On our tracked mower each front strut stands on a foot plate that lies on top of a track beam. The plate overhangs the beam's flat inner side by 28 mm, and the strut stands almost over that edge, 50 mm inboard of the track's middle. Design the piece that stops the foot from rolling over the edge.

Datum is the top inner edge of the beam, taken as sharp, at the strut's centreline. The edge is in fact a bend of 8 mm outside radius, so the side is flat only from 8 mm down. The beam's side is 4 mm steel and runs down at least 90 mm here. A wheel's axle bolt, 18 mm across flats on a 24 mm washer, sits 31 mm forward and 66 mm down; a socket must reach it.

The strut brings down 800 N at rest; count on 1600 N when the machine drops off a kerb. Wet, salty, muddy. Two per machine, 600 a year.

The strut's load acts 50 mm from the track's middle, so a drop brings 1600 x 0.05 = 80 N m to the beam's edge. A bracket standing square to the beam, under the overhang, turns that into a push and pull on the beam's side.

I use a flat S235 plate, 6 mm thick, laser cut and welded to both neighbours. It reaches 26 mm out under the 28 mm overhang and runs 70 mm down the side, close to the axle's height. The beam's bend leaves 62 mm of that depth to weld. The push and the pull centre two thirds of this apart, 41 mm, so each is 80 / 0.041 = 1.95 kN, which is light work for the welds and the 4 mm wall.

The free edge slopes from an 8 mm deep tip to a 6 mm wide foot, because the moment fades downward. The plate stands on the strut's centreline, so its face is 28 mm from the axle bolt's centre, which leaves room for a socket.

The part in build123d (millimetres):

```python
"""Foot gusset. Its origin is the beam's top inner edge, at one face of the plate; x points away from the beam and y up. The strut's centreline is at z = 3."""

from build123d import *

GUSSET_SIZE = (26, 70, 6)


def outline(*corners):
    """A polygon; a third number rounds that corner."""
    with BuildSketch() as sketch:
        with BuildLine():
            Polyline(*[c[:2] for c in corners], close=True)
        make_face()
        for c in corners:
            if len(c) == 3:
                fillet(sketch.vertices().sort_by_distance((c[0], c[1], 0))[0], c[2])
    face = sketch.face()
    return face if face.normal_at().Z > 0 else -face


reach, drop, thickness = GUSSET_SIZE
with BuildPart() as part:
    extrude(outline((0, 0), (0, -drop), (6, -drop), (reach, -8), (reach, 0)), thickness)

result = part.part
```
